At the back of a three-blade group, one piece must hold the roll servo and the rear hinges of both outer blades, and give their fold gears something to climb.

Datum: middle blade's root pivot, at centre height; y rearward, z up.
- Roll servo: 40.4 x 20, upright, fitted from behind; output forward at z -4; ears' front at y 80.1, holes 49.5 x 10; 1.2 N m peak.
- Hinges: x ±19, z -17. M3 screws clamp the bearings' inner rings against y 84.5.
- Pinions: module 1.5, 17 teeth, 5.7 wide, 33 mm from the hinges, y 84.8 to 90.5; 60 degrees of fold, 0.34 N m peak.
- Front fixings: M3 bolts at x ±15, z 40, y 43.5; a plate at z 25 takes screws at x ±4.5, y 35.
- Flat-row stop: the outer blades' tabs end at x ±16, z 21 to 25, y 77 to 84.
- Fold stop: at 63 degrees the outer blades' heels land on this part's sides, at x ±12.5, z -25 to -22.5, y 80 to 84.
- Moving parts fill the space below z 19 ahead of y 64, and below z 1 ahead of y 70.
- Leads: each outer blade's servo leads come across at its hinge, climb this part's side, and leave rearward past the gears in 5 mm spiral wrap.

Two a year.

A centre distance of 33 mm with 17 teeth at module 1.5 leaves 27 teeth for the fixed gear. I make both sectors part of the box, centred on the hinges, so one print fixes the mesh. PA12, powder-printed, suits a single piece with gears, pockets and arms.

- Tooth load is 0.34 / 0.01275 = 27 N. Over 5.7 mm of face, with a form factor of 0.35, that is 9 MPa, fine for nylon.
- Each hinge screw clamps on a pressed-in metal sleeve 6 mm long. On bare nylon the clamp would creep away.
- The servo sits in 2.25 mm walls against a bulkhead 10 mm deep, which gives its four screws their length. A chamfer leads the case in.
- Ahead of y 70 only the upper part continues. Its underside rises to z 20, above the moving parts, and it ends in two ears for the bolts and a 3.5 mm tongue on the plate.
- A block ending at x ±15.4 stops the tabs about a degree past flat.
- Hooks and ducts on the sides guide the leads past the gears.

The part in FreeCAD (millimetres):

```python
"""Servo box."""

import math
import FreeCAD as App
import Part
from FreeCAD import Vector

BLADE_PITCH = 38
ROLL_DROP = 4  # roll axis below the middle blade's centre line
HINGE_X, HINGE_Z = BLADE_PITCH / 2, -17  # fold hinge, from a blade's centre line
PILOT = {2.2: 1.7, 2.9: 2.3, 3.5: 2.8}  # for tapping screws in plastic
CLEAR = {2: 2.4, 2.2: 2.5, 2.9: 3.2, 3: 3.4, 3.5: 3.9, 4: 4.5, 5: 5.5}
PIVOT_WIDTH = 4
PIVOT_PROUD = 0.5
NYLON_PRESS = 0.06
LEAD_IN = 0.3
STANDARD = dict(length=40.4, width=20, ears=54.5, ear_t=2.5, pitch=49.5, across=10, hole=4.4, up=10, down=16, axis=10.1, boss=13, boss_h=1.6, spline=5.9, teeth=25, spline_h=3.8, screw=3)
SERVO_PLAY = 0.25  # round a case in its window
HORN_WEB = 1.2  # between the spline's end and the horn's face
ROLL_ARM_GAP = 2
CARRIER_REAR = 84
TOP_Z = (21, 25)
WALL_Y = (21, 21 + PIVOT_WIDTH)
TAB_X = 22
TAB_Y = 77
FOLD_MODULE, PINION_TEETH, SECTOR_TEETH = 1.5, 17, 27
FOLD_CENTRES = FOLD_MODULE * (PINION_TEETH + SECTOR_TEETH) / 2
FOLD_ANGLE = math.degrees(math.acos(HINGE_X / FOLD_CENTRES))
GEAR_Y = (CARRIER_REAR + PIVOT_PROUD, 90.5)
STAY_Y, STAY_T = WALL_Y[1] + PIVOT_PROUD, 3
STAY_EYE = (15, 40)
BLOCK_LENGTH = 9
STAY_SPACER = 6
BOX_HALF, BOX_TOP, BOX_BOTTOM, BOX_UNDER = 12.5, 39, -25, 20
BOX_FRONT = STAY_Y + STAY_T + BLOCK_LENGTH + STAY_SPACER
BULKHEAD_FRONT, EAR_T = 70, 4
BOX_SCREW = (8.5, 73.5)
TONGUE_SCREW, TONGUE_T = (4.5, 35), 3.5
HOOK_Y, HOOK_Z, HOOK_WAY, HOOK_WALL, HOOK_SLIT = 73.1, -7, 3.8, 1.2, 1  # the hooks that guide the servo leads round each fold hinge
DUCT_AT, DUCT_Y, DUCT_WALL, WRAP_D = (17.5, 12), 82.5, 1.4, 5  # the duct that takes them past the gears, in spiral wrap
DUCT_TIE_Y, DUCT_PEG = 79.6, 2.5
CROSS_Y = 44
CROSS_T = 4
CROSS_BACK = CROSS_Y + CROSS_T
CARRIAGE_H = 8
SLIDER_Y, SLIDER_T = CROSS_BACK + CARRIAGE_H, 8
SLEEVE_D = 6
WAY = {"X": Vector(1, 0, 0), "Y": Vector(0, 1, 0), "Z": Vector(0, 0, 1)}


def at(axis, point, level):
    """A point on the plane across an axis. Its coordinates are (y, z) for X, (x, z) for Y and (x, y) for Z."""
    u, v = point
    return {"X": Vector(level, u, v), "Y": Vector(u, level, v), "Z": Vector(u, v, level)}[axis]


def push(axis, wire, span):
    """Extrudes a flat outline along an axis, from the first level to the second."""
    return Part.Face(wire).extrude(WAY[axis] * (span[1] - span[0]))


def outline(axis, points, level):
    corners = [at(axis, p, level) for p in points]
    return Part.makePolygon(corners + corners[:1])


def slot(axis, a, b, width, span):
    start, end = at(axis, a, span[0]), at(axis, b, span[0])
    along = (end - start).normalize() * (width / 2)
    across = along.cross(WAY[axis])
    edges = [
        Part.LineSegment(start + across, end + across),
        Part.Arc(end + across, end + along, end - across),
        Part.LineSegment(end - across, start - across),
        Part.Arc(start - across, start - along, start + across),
    ]
    return push(axis, Part.Wire([e.toShape() for e in edges]), span)


def prism(axis, points, span):
    return push(axis, outline(axis, points, span[0]), span)


def rods(axis, centres, d, span):
    return [Part.makeCylinder(d / 2, max(span) - min(span), at(axis, c, min(span)), WAY[axis]) for c in centres]


def block(x, y, z):
    return Part.makeBox(abs(x[1] - x[0]), abs(y[1] - y[0]), abs(z[1] - z[0]), Vector(min(x), min(y), min(z)))


def both(half):
    return -half, half


def pair(x, other):
    return [(-x, other), (x, other)]


def polar(radius, angle):
    return Vector(radius * math.cos(math.radians(angle)), radius * math.sin(math.radians(angle)), 0)


def gear_outline(module, teeth, backlash):
    """Involute spur teeth, 20 degrees, one tooth on +x."""
    pitch = module * teeth / 2
    base, tip, root = pitch * math.cos(math.radians(20)), pitch + module, pitch - 1.25 * module
    involute = lambda r: math.tan(math.acos(base / r)) - math.acos(base / r)
    half = lambda r: math.degrees((math.pi * module / 2 - backlash) / (2 * pitch) + involute(pitch) - involute(max(r, base)))
    start = max(base, root)
    radii = [start + (tip - start) * (k / 4) ** 1.5 for k in range(5)]
    edges = []
    for k in range(teeth):
        a, step = 360 * k / teeth, 360 / teeth
        for way in (-1, 1):
            flank = Part.BSplineCurve()
            flank.interpolate([polar(r, a + way * half(r)) for r in radii])
            edges.append(flank.toShape())
            if start > root:
                edges.append(Part.LineSegment(polar(root, a + way * half(start)), polar(start, a + way * half(start))).toShape())
        edges.append(Part.Arc(polar(tip, a - half(tip)), polar(tip, a), polar(tip, a + half(tip))).toShape())
        edges.append(Part.Arc(polar(root, a + half(start)), polar(root, a + step / 2), polar(root, a + step - half(start))).toShape())
    return Part.Wire(Part.sortEdges(edges)[0])


def case_span(servo, play=SERVO_PLAY):
    """The case's ends along its length, from the output's axis."""
    return servo["axis"] - servo["length"] - play, servo["axis"] + play


def ear_span(servo, play=SERVO_PLAY):
    middle = servo["axis"] - servo["length"] / 2
    return middle - servo["ears"] / 2 - play, middle + servo["ears"] / 2 + play


def ear_holes(servo):
    """(along, across) of each ear hole, from the output's axis."""
    middle = servo["axis"] - servo["length"] / 2
    return [(middle + a, b) for a in both(servo["pitch"] / 2) for b in both(servo["across"] / 2)]


def spline_top(servo):
    return servo["up"] + servo["boss_h"] + servo["spline_h"]


def lead_in(axis, mouth, face, inward):
    """Chamfers the mouth of a pocket; `mouth` gives its outline with so much more all round."""
    return Part.makeLoft([outline(axis, mouth(LEAD_IN), face), outline(axis, mouth(0), face + inward * LEAD_IN)], True)


def seat(axis, centre, d, face, depth):
    """A bore with a lead-in; the sign of the depth is its direction."""
    inward = WAY[axis] * (1 if depth > 0 else -1)
    cone = Part.makeCone(d / 2 + LEAD_IN, d / 2, LEAD_IN, at(axis, centre, face), inward)
    return rods(axis, [centre], d, (face, face + depth)) + [cone]


def window(u, v):
    return lambda more: [(min(u) - more, min(v) - more), (max(u) + more, min(v) - more), (max(u) + more, max(v) + more), (min(u) - more, max(v) + more)]


def lead_hook(wall, side, z):
    """A hook on an upright wall; the leads go in edgewise by its slit."""
    out = lambda *x: [wall + side * v for v in x]
    hook = block(out(0, HOOK_WAY + HOOK_WALL), [HOOK_Y + y for y in both(HOOK_WAY / 2 + HOOK_WALL)], z)
    hook = hook.cut(block(out(0, HOOK_WAY), [HOOK_Y + y for y in both(HOOK_WAY / 2)], z))
    return hook.cut(block(out(0, HOOK_SLIT), (HOOK_Y - HOOK_WAY, HOOK_Y), z))


ROLL_SEAT = SLIDER_Y + SLIDER_T + ROLL_ARM_GAP + HORN_WEB + spline_top(STANDARD)  # y of the roll servo's ears
ROLL_EARS = [(b, -ROLL_DROP - a) for a, b in ear_holes(STANDARD)]


def lead_duct(side):
    """Holds an outer blade's leads above the sector and beside the pinion. Their wrap snaps in from above, and is tied to the peg."""
    (x, z), bore = DUCT_AT, WRAP_D + 0.4
    span, peg = (DUCT_Y, GEAR_Y[1]), [(side * x, z - (WRAP_D + DUCT_PEG) / 2)]
    duct = block((side * BOX_HALF, side * (x + bore / 2 + DUCT_WALL)), span, (z - WRAP_D / 2 - DUCT_PEG, z + bore / 2 + DUCT_WALL))
    duct = duct.multiFuse(
        rods("Y", peg, DUCT_PEG, (DUCT_TIE_Y - 2.5, DUCT_Y))
        + rods("Y", [(side * x, peg[0][1] - 0.7)], DUCT_PEG, (DUCT_TIE_Y - 2.5, DUCT_TIE_Y - 1.5))
    )
    for tool in seat("Y", (side * x, z), bore, span[1], span[0] - span[1]):
        duct = duct.cut(tool)
    return duct.cut(block([side * x + v for v in both(0.35 * WRAP_D)], span, (z, z + bore)))


inner, ledge = STANDARD["width"] / 2 + SERVO_PLAY, ROLL_SEAT - STANDARD["ear_t"]
up = lambda span: (-ROLL_DROP - span[1], -ROLL_DROP - span[0])

# two fixed sectors, on which the outer blades' pinions climb
teeth = gear_outline(FOLD_MODULE, SECTOR_TEETH, 0.15)
teeth.Placement = App.Placement(
    Vector(HINGE_X, GEAR_Y[0], HINGE_Z),
    App.Rotation(Vector(1, 0, 0), 90) * App.Rotation(Vector(0, 0, 1), FOLD_ANGLE + 180 / SECTOR_TEETH),
)
sector = push("Y", teeth, GEAR_Y)
sector = sector.common(prism("Y", [(BOX_HALF, BOX_BOTTOM), (24, BOX_BOTTOM), (45, -32), (45, 10), (BOX_HALF, 10)], GEAR_Y))

box = prism("X", [(BOX_FRONT, BOX_UNDER), (BOX_FRONT, BOX_TOP), (GEAR_Y[1], BOX_TOP), (GEAR_Y[1], BOX_BOTTOM), (BULKHEAD_FRONT, BOX_BOTTOM), (BULKHEAD_FRONT, 10), (BULKHEAD_FRONT - 6, BOX_UNDER)], both(BOX_HALF))
parts = [
    sector,
    sector.mirror(Vector(0, 0, 0), Vector(1, 0, 0)),
    block(both(BLADE_PITCH - TAB_X - 0.6), (TAB_Y - 2, GEAR_Y[0]), (TOP_Z[0], BOX_TOP)),  # stops the outer blades' tabs, a degree past the flat row
    block(both(9), (STAY_Y + STAY_T + 1, BOX_FRONT), (TOP_Z[1], TOP_Z[1] + TONGUE_T)),
]
ears = (BOX_FRONT, BOX_FRONT + EAR_T)
for side in (-1, 1):
    parts.append(slot("Y", (side * STAY_EYE[0], STAY_EYE[1]), (side * 10, 32), 8, ears))
    parts.append(lead_hook(side * BOX_HALF, side, (HOOK_Z, HOOK_Z + 5)))
    parts.append(lead_duct(side))
for part in parts:
    box = box.fuse(part)
box = box.removeSplitter()

cuts = [
    block(both(inner), (BOX_FRONT + 3, BULKHEAD_FRONT), (0, BOX_TOP - 3)),
    block(both(8.5), (50, 69), (BOX_TOP - 3, BOX_TOP)),  # window
    block(both(inner), (BULKHEAD_FRONT, ledge), up(case_span(STANDARD))),
    block(both(inner), (ledge, GEAR_Y[1]), up(ear_span(STANDARD))),
    lead_in("Y", window(both(inner), up(case_span(STANDARD))), ledge, -1),
    prism("X", [(TAB_Y - 1, BOX_TOP), (GEAR_Y[1], BOX_TOP), (GEAR_Y[1], TOP_Z[1])], both(BLADE_PITCH)),  # sloping back
]
cuts += rods("Y", ROLL_EARS, PILOT[3.5], (BULKHEAD_FRONT, ledge))
cuts += rods("Y", pair(*STAY_EYE), CLEAR[3], ears)
cuts += rods("Y", pair(*STAY_EYE), 9, (ears[1], ears[1] + 6))  # room for the nuts
for centre in pair(HINGE_X, HINGE_Z):
    cuts += seat("Y", centre, SLEEVE_D - NYLON_PRESS, GEAR_Y[1], GEAR_Y[0] - GEAR_Y[1])  # a metal sleeve takes the hinge screw's clamp
cuts += rods("Z", pair(*BOX_SCREW), PILOT[2.2], (BOX_TOP - 9, BOX_TOP))
cuts += rods("Z", pair(*TONGUE_SCREW), CLEAR[2.9], (TOP_Z[1], TOP_Z[1] + TONGUE_T))
for tool in cuts:
    box = box.cut(tool)

result = box.removeSplitter()
Part.show(result)
```
